This part sits under the stripping spring of a medium punch tool. Punch, spring and screwed-on head must lift out of the tool's guide as one set, still under tension.

Heights are from the guide's top face:
- The guide's top is a ring, 32 inside and 60 outside. The punch's shoulder is level with it: 31.96 across with a 0.5 chamfer, and from it rises a stem of 27 with a 0.5 root radius.
- The head's underside is at 76.
- Spring: 60 outside, 30 inside, free length 75, 1177 N/mm. It may shorten by 12 at most.
- At rest the spring must hold at least 4 kN. Each hit shortens it by another 7.
- During a hit, the spring's thrust goes to the guide's top. At rest, in the guide or lifted out, the punch's shoulder takes it.
- 180 hits a minute; 600 pieces a year.

A plain ring does the job; its thickness sets the spring. At 5 thick the spring is fitted at 71 and holds 4 x 1177 = 4.7 kN. A hit brings it to 11 shorter, inside the limit of 12. A 4 mm ring would hold only 3.5 kN, and 6 mm would use up the whole limit.

The bore of 28 leaves a ledge on the punch's shoulder. With sharp edges it wouldn't surely clear the stem's root radius: it would just meet the radius's foot when the ring is central, and the ring can sit up to 0.5 to one side, with its edge on the radius. So both edges of the bore have a chamfer of 0.6. With the ring hard to one side, its flat face still begins 0.1 outside the radius's foot, and either face can go down. At rest, in the guide or lifted out, the ledge bears 4.7 kN on about 83 mm², or 57 MPa. The load then also tries to dish the ring, at roughly 130 MPa. The outside of 60 matches spring and guide.

Soft steel would take the stress but peen under the hits, so I use 42CrMo4, hardened, tempered and blackened. The ring is turned.

CAD program (CadQuery, mm):

```python
"""Spring collar B."""

import cadquery as cq

ROOT_R = 0.5  # the least radius in an inside corner of hardened work
COLLAR_T = 5
BORE_CHAMFER = 0.6  # clears the stem's root radius when the ring sits to one side

STEM = 27  # the punch's stem
SPRING = 60  # the stripping spring's diameter


def make_ring(bore, d, width):
    """A plain ring that stands on z = 0."""
    return cq.Workplane("XY").circle(d / 2).circle(bore / 2).extrude(width)


def stem_way(stem):
    """The ring's bore, as wide as the foot of the stem's root radius."""
    return stem + 2 * ROOT_R


# Both edges of the bore are chamfered, so that either face can go down
result = make_ring(stem_way(STEM), SPRING, COLLAR_T).edges(cq.selectors.RadiusNthSelector(0)).chamfer(BORE_CHAMFER)
```
